- Job: hangs one bearing block of a sack gripper's needle shaft from the end of a frame tube.
- Datum: the needle shaft's axis, and the plane of the block's back, 250 mm from the gripper's middle.
- Frame tube: 40 mm square, its end 233 mm from the middle, its underside 102 mm above the axis and its top 142 mm.
- Bearing block: 50 mm wide, from 25 mm below the axis to 80 above, with four M6 screws at ±12 mm and at 27 and 68 mm height. They reach 15 mm into this part.
- The 25 mm shaft turns past the leg's lower end.
- Both shafts' blocks must line up after welding, which pulls the frame about 1 mm.
- Load: 125 N down, 150 N along the shaft, and up to 1,550 N level across it, from the air cylinder that turns the shaft and the sack's push back on the needles.
- Powder and dust; 160 a year.

Alignment decides this part, not strength. It starts as a 40 x 124 mm blank of 20 mm 304 plate, laser-cut and welded to the tube's end.

The lower 64 mm of its outer face carries 3 mm of stock. Once the frame is welded, all the seats are milled in one set-up and then tapped. That removes the 1 mm of distortion and brings the seat to 250 mm. It reaches up to 82 mm above the axis, so the block, which ends at 80, clears the step.

The 17 mm left at the seat gives full thread to screws that reach in 15 mm. The leg stops 18 mm above the axis, which clears the 25 mm shaft by 5.5 mm.

A pull of 150 N along the shaft bends the leg at the upper screws: 150 x 68 = 10 N m on 28 x 17 mm, about 8 MPa. The 1,550 N from cylinder and needles bends it there across its 40 mm width: 1,550 x 68 = 105 N m, about 35 MPa with the two holes taken off. Together that is 43 MPa, and 304 yields at about 210.

The part in FreeCAD (millimetres):

```python
"""Frame leg, laid on the face that meets the tube.

y = 0 is its lower end, 18 above the needle shaft's axis; the seat for the block's back is at z = 17.
frame_top, leg_z and needle_z are heights above the floor that the robot stands on.
"""

import FreeCAD as App
import Part
from FreeCAD import Vector

stock = 3  # milled off the seat once the gripper's frame is welded, which pulls it 1 out of true
DOWN = Vector(0, 0, -1)


def both(size, middle=0):
    return middle - size, middle + size


def grid(xs, ys):
    return [(x, y) for x in xs for y in ys]


frame_tube = 40
frame_top = 1632
leg_t, leg_z, needle_z = 20, 1508, 1490
leg_seat_l = 64  # the blocks' seats are milled in the welded frame, in one set-up
bearing_block_screws = grid(both(12), (27, 68))


def holes(origin, points, d, depth):
    return [Part.makeCylinder(d / 2, depth, origin + Vector(x, y, 0), DOWN) for x, y in points]


def block(xs, ys, zs):
    return Part.makeBox(xs[1] - xs[0], ys[1] - ys[0], zs[1] - zs[0], Vector(xs[0], ys[0], zs[0]))


part = block(both(frame_tube / 2), (0, frame_top - leg_z), (0, leg_t))
part = part.cut(block(both(frame_tube), (0, leg_seat_l), (leg_t - stock, leg_t)))
part = part.cut(holes(Vector(0, needle_z - leg_z, leg_t), bearing_block_screws, 6, leg_t))

result = part.removeSplitter()
Part.show(result)
```
